Crossed rollers, 5 mm in diameter on a 70 mm circle, are loaded into their bearing through a slot in the fixed inner ring, and this part closes the slot for good. From the ring's back face, the slot is 6 mm wide and runs 5.3 mm forward to the rollers' plane, between radii of 26 and 34.75 mm. In its end wall, at 28.8 mm radius, are a ground seat 3.8 mm across and 1.7 mm deep and an M2 thread beyond it. A diaphragm turns 0.7 mm behind the back face. Elsewhere on the track a roller may carry about 1.4 kN, pushing partly backward. It works in grease, and 6,000 a year are needed.

The plug completes one flank of a hardened raceway, so it is the same sort of steel, 100Cr6, milled from a block, hardened and ground.

It is 5.99 mm wide, 0.01 mm under the slot, so the walls keep it square. A round pilot, 3.79 mm across and 1.5 mm long, fixes its distance from the rollers and leaves 0.2 mm to the seat's floor, so the plug bears on its front face.

Its flank is ground in place with the ring, which makes the two a pair. That cut leaves a hollow 0.04 mm deep, so rollers shed their 1.4 kN before the seams and do not push the plug out against its screw. The screw's counterbore is 4 mm wide and 3.5 mm deep, which puts a 2 mm high M2 head 1.5 mm below the back, away from the diaphragm.

The model, in CadQuery:

```python
"""Filling plug. Closes the slot and guides the rollers past it. It is drawn about the bearing's axis, where it lies in the inner ring."""

import math
import cadquery as cq

INNER_Z = 4.9  # back of the inner ring, clear of the diaphragm
RACE_Z = 10.2  # plane of the rollers
EDGE = 0.3  # broken edges
LEAD = 0.5  # lead-in of pilots and seats
ROLLER_PCD = 70
ROLLER_D = 5
RACE_HALF = ROLLER_D / math.sqrt(2)  # half the diagonal of the square that the two grooves enclose
RACE_GAP = 0.5  # between the rings' shoulders
INNER_D = ROLLER_PCD - RACE_GAP
INNER_BORE = 52
PLUG_W, PLUG_PLAY = 6, 0.01  # filling slot; its ground walls keep the plug square
PLUG_PILOT_D = 3.8
PLUG_PILOT_L = 1.5
PLUG_SCREW_R, PLUG_HOLE, PLUG_SINK_D, PLUG_SINK_DEPTH = 28.8, 2.2, 4, 3.5
HOLLOW_DEPTH, HOLLOW_SHIFT = 0.04, 3
PLUG_H = RACE_Z - INNER_Z


def hollow_flank():
    """Both ends of the hollow's flank, as (radius about its own axis, z in the inner ring), from the back to the groove's middle."""
    bottom = ROLLER_PCD / 2 - RACE_HALF - HOLLOW_DEPTH * math.sqrt(2) + HOLLOW_SHIFT
    return [(bottom + RACE_HALF, PLUG_H - RACE_HALF), (bottom, PLUG_H)]


def hollow():
    """What the wheel sweeps as it grinds the hollow, which lies on +x."""
    low, high = hollow_flank()
    return (
        cq.Workplane("XZ")
        .polyline([low, (low[0] + ROLLER_D, low[1]), (low[0] + ROLLER_D, high[1]), high])
        .close()
        .revolve(360, (0, 0, 0), (0, 1, 0))
        .translate((-HOLLOW_SHIFT, 0, 0))
    )


wheel = hollow()
half_w = (PLUG_W - PLUG_PLAY) / 2
corner_x = math.sqrt((INNER_D / 2) ** 2 - half_w**2)

pilot = (
    cq.Workplane("XY", origin=(PLUG_SCREW_R, 0, PLUG_H))
    .circle((PLUG_PILOT_D - PLUG_PLAY) / 2)
    .extrude(PLUG_PILOT_L)
    .faces(">Z")
    .edges()
    .chamfer(EDGE)
)

plug = (
    cq.Workplane("XY")
    .moveTo(INNER_BORE / 2, -half_w)
    .lineTo(corner_x, -half_w)
    .threePointArc((INNER_D / 2, 0), (corner_x, half_w))
    .lineTo(INNER_BORE / 2, half_w)
    .close()
    .extrude(PLUG_H)
    .faces(">Z")
    .edges("|X")
    .chamfer(LEAD)
    .cut(wheel)
    .union(pilot)
    .faces("<Z")
    .workplane(origin=(PLUG_SCREW_R, 0, 0))
    .cboreHole(PLUG_HOLE, PLUG_SINK_D, PLUG_SINK_DEPTH)
)

result = plug
```
